A drone's arms plug in by hand, and this is the body's side of the joint for its three anticlockwise rotors, 360 pieces a year. Measured back from its outer face, it takes a pilot 32.91 mm across and 38 long, with keyways 4.1 and 4.6 mm wide at 90° and 200°, whose floors lie 14.5 mm from the axis and which stop 13 mm short of the face; arms with keyways at 90° and 245° must not enter. A collar, M45 x 1.5 over 6 mm with a plain 45.6 mm skirt to 12 mm back, must not shake loose; a body tube of 43.6 mm bore holds the part from 13 to 35 mm back, with four screw holes at 25 mm, and a contact insert, 26.9 mm across with a 28.8 mm rim and a groove at 90°, seats 41.5 mm back. The joint carries 38 N m in salt air.

Everything here is round about one axis, so I turn it from 6061 and drill it afterwards. Hard anodising keeps the sliding bore from galling and resists salt.

The bore is 33 H8, finished to Ra 0.8. It stops at 41.5 mm, where a step to 27 mm seats the insert. Outside, 43.25 mm leaves about 0.18 mm of glue in the body tube, backed by four M3 threads.

Holes of 3.98 mm at 90° and 200°, 16 mm back, take pressed 4 mm pins. These stand 1.8 mm into the bore: one is the key, the other stops an arm of the wrong hand. A third hole at 90°, 45.5 mm back, is for the pin that clocks the insert. The waist there is 36 mm across, so that a 6 mm pin ends flush.

Behind the thread, a groove with a 43.2 mm root holds an O-ring of 1.5 mm cord. The collar's skirt squeezes it by 0.3 mm, and this drag stops the collar from unscrewing.

CAD program (CadQuery, mm):

```python
"""Socket."""

import cadquery as cq

LEAD_IN = 0.5
STUB_END = 309
STUB_SCREW_R = 297
SEAT_R = 322
COLLAR_THREAD = 45
COLLAR_D = 51
SOCKET_L, SOCKET_D, SOCKET_BORE, SOCKET_DEPTH, SOCKET_GAP = 49.5, 43.25, 33, 41.5, 0.2
SOCKET_WAIST_D = 36
SOCKET_WAIST = 35
SPIGOT_BORE = 27
SEAL_W = 2.1
DRAG_Z, DRAG_ROOT_D = -10, 43.2  # groove for an O-ring 43 x 1.5 under the collar's skirt, whose drag locks the collar
KEY_HOLE = 3.98
KEY_L = 6
KEY_TIP_R = 14.7
KEY_Z = -16
KEY_ANGLE, CODE_ANGLES = 90, (200, 245)  # the key, and the coding pin of an anticlockwise and of a clockwise arm, which don't fit each other's stubs
CLOCK_Z = -45.5
CLOCK_TIP_R = 12
SOCKET_NOSE = SEAT_R - STUB_END - SOCKET_GAP


def radial(angle, radius, z):
    """A place on a coupling, with its z pointing outward."""
    return cq.Workplane("XY").transformed(rotate=(0, 0, angle)).transformed(offset=(radius, 0, z), rotate=(0, 90, 0))


def turned(*outline):
    """A solid of revolution about z, from points (r, z)."""
    return cq.Workplane("XZ").polyline(outline).close().revolve(360, (0, 0, 0), (0, 1, 0))


def socket_outline():
    bore, thread, bond, waist, seat = SOCKET_BORE / 2, COLLAR_THREAD / 2, SOCKET_D / 2, SOCKET_WAIST_D / 2, SPIGOT_BORE / 2
    root, front, back = DRAG_ROOT_D / 2, DRAG_Z + SEAL_W / 2, DRAG_Z - SEAL_W / 2
    outside = [(thread - 1, 0), (thread, -1), (thread, front), (root, front), (root, back), (thread, back), (thread, -SOCKET_NOSE), (bond, -SOCKET_NOSE), (bond, -SOCKET_WAIST),
               (waist, -SOCKET_WAIST - (bond - waist)), (waist, LEAD_IN - SOCKET_L), (waist - LEAD_IN, -SOCKET_L)]
    inside = [(seat, -SOCKET_L), (seat, -SOCKET_DEPTH), (bore, -SOCKET_DEPTH), (bore, -1), (bore + 0.4, 0)]
    return outside + inside


def socket_pins(hand):
    """The inner ends of key, coding pin and the pin that clocks the insert."""
    return [radial(KEY_ANGLE, KEY_TIP_R, KEY_Z), radial(CODE_ANGLES[hand], KEY_TIP_R, KEY_Z), radial(KEY_ANGLE, CLOCK_TIP_R, CLOCK_Z)]


hand = 0

socket = turned(*socket_outline())
for pin in socket_pins(hand):
    socket = socket.cut(pin.circle(KEY_HOLE / 2).extrude(2 * KEY_L))
for plane in ("XZ", "YZ"):
    screw = cq.Workplane(plane, origin=(0, 0, STUB_SCREW_R - SEAT_R)).circle(3 / 2).extrude(COLLAR_D / 2, both=True)
    socket = socket.cut(screw)

result = socket
```
